- An engine box of 4 mm aluminium sheet carries a boat's sensor mast on its roof. This part gives the screws of one mast foot something to hold in, under that roof.
- Mast foot: 20 mm plate on top of the roof, held by three M8 x 40 screws in line, 120 mm apart.
- Load: a 20 kg mast acting 1.5 m up, at 3 g fore and aft, shared by two feet: 440 N m each, along the line of screws.
- Room under the roof: 90 mm inboard of the screw line to a hatch opening, 56 mm outboard to the side wall. A cable bush of 46 mm diameter is centred 70 mm ahead of the first screw.
- The mast must come off without anyone reaching inside.
- Warm, damp engine air; 40 a year.

Nobody can hold a nut inside, so the threads must be fixed to the roof. A 4 mm sheet holds too few of them; a plate welded beneath it can hold enough.

The 440 N m acts over the 240 mm between the outer screws, which pulls about 1.8 kN on one. After 20 mm of foot and 4 mm of roof, an M8 x 40 screw has 16 mm left. A 15 mm plate uses nearly all of that, almost two diameters of thread.

The plate is 300 x 50 mm. It runs 30 mm past the end screws to spread the pull into the sheet, and stops short of the cable bush. It is laser-cut from 5052-H32, like the box, then drilled and tapped M8 in three places.

CAD program (OpenSCAD, mm):

```openscad
// Mast doubler. z = 0 is its top, against the underside of the roof; y = 0 is the line of screws; x runs aft from the boat's own zero, 4560 mm ahead of the first screw.

$fn = 96;

BED_T = 15;
MAST_BOLT_X = [4560, 4680, 4800];
eps = 0.01;

// A rectangle between two corners, with rounded corners.
module window(us, vs, radius) {
    translate([us[0] + radius, vs[0] + radius])
        offset(r = radius)
            square([us[1] - us[0] - 2 * radius, vs[1] - vs[0] - 2 * radius]);
}

module doubler() {
    difference() {
        translate([0, 0, -BED_T])
            linear_extrude(BED_T)
                window([MAST_BOLT_X[0] - 30, MAST_BOLT_X[2] + 30], [-25, 25], 6);
        for (x = MAST_BOLT_X)
            translate([x, 0, -BED_T - eps])
                cylinder(d = 8, h = BED_T + 2 * eps);
    }
}

doubler();
```
